The drive wheel of a robot vacuum carries a soft tyre, 20 mm wide and moulded with a 60.6 mm bore, that should be stretched on by about 2%. Measure from the flat face of the gearbox beside it. The axle comes out through a bearing boss 13 mm across and 3.4 mm proud. Its 3.6 mm knurled end runs from 6 to 18.4 mm, and its tip is at 18.8 mm. A chassis wall stands 22 mm from the gearbox face. The worst load is 18.5 N on the tyre and 0.6 N m on the axle, when the robot climbs a door sill. It runs through dust, hair and some water. We need 100,000 a year, two for each robot.

To keep the load close to the bearing, the wheel should start right beside the gearbox. I make it a cup that opens toward the gearbox and swallows the bearing boss. It runs from 1 to 21 mm, so the tyre's middle is 11 mm out. The rim is 62 mm across, which stretches the tyre by 2.3%.

The hub starts at 6.2 mm and grips the knurl over 11.6 mm. At 0.6 N m the knurl's surface carries 333 N on 131 mm², or 2.5 MPa, so ABS holds without a metal insert. The bore is 3.55 mm and blind, and has a short lead-in for pressing.

Six ribs, 1.6 mm thick and 11 mm high, tie hub and rim to the 2 mm closed side. The corners between ribs, hub and rim have a 0.9 mm radius, since the wheel takes knocks. The cup draws straight out of an injection mould with no slides.

The model, in CadQuery:

```python
"""Wheel. The gearbox's flat face is z = 0 and the wheel lies below it, so distances from that face run toward -z."""

import math
import cadquery as cq

DRAFT = 0.7
WALL = 2.0
THIN_CORNER = 0.9
WHEEL_W = 20
RIM_D = 62


def tan(angle):
    return math.tan(math.radians(angle))


def post(d, z0, z1, draft=DRAFT):
    """A boss or core pin, d across at z0 and narrowing toward z1."""
    height = abs(z1 - z0)
    way = cq.Vector(0, 0, math.copysign(1, z1 - z0))
    return cq.Solid.makeCone(d / 2, d / 2 - height * tan(draft), height, cq.Vector(0, 0, z0), way)


def knurl_seat(d, floor, mouth):
    """A straight bore for the axle's knurl, with a short lead-in."""
    bore = cq.Workplane("XY", origin=(0, 0, floor)).circle(d / 2).extrude(mouth - 0.6 - floor)
    return bore.union(post(d, mouth - 0.6, mouth, -20))


outer, inner = -1, -1 - WHEEL_W
floor, hub_top, spoke_top = inner + WALL, -6.2, -8

wheel = (
    cq.Workplane(obj=post(RIM_D, outer, inner, 0.55))
    .cut(post(RIM_D - 2 * WALL, outer, floor, 1))
    .union(post(8.6, floor, hub_top))
)

# spokes
x0, x1, thickness = 3.5, RIM_D / 2 - 1.5, 1.6
lean = 2 * (spoke_top - floor) * tan(DRAFT)
spoke = (
    cq.Workplane("XY", origin=((x0 + x1) / 2, 0, floor))
    .rect(x1 - x0, thickness)
    .workplane(offset=spoke_top - floor)
    .rect(x1 - x0 - lean, thickness - lean)
    .loft(ruled=True)
)
for k in range(6):
    wheel = wheel.union(spoke.rotate((0, 0, 0), (0, 0, 1), 60 * k))


def inside_corner(edge):
    """The edges around the floor, up the spokes' ends and across the ends of their tops."""
    z = edge.Center().z
    return floor - 0.1 < z < -13 or (abs(z - spoke_top) < 0.01 and edge.Length() < thickness)


wheel = wheel.edges().filter(inside_corner).fillet(THIN_CORNER)
wheel = wheel.cut(knurl_seat(3.55, floor, hub_top))

result = wheel
```
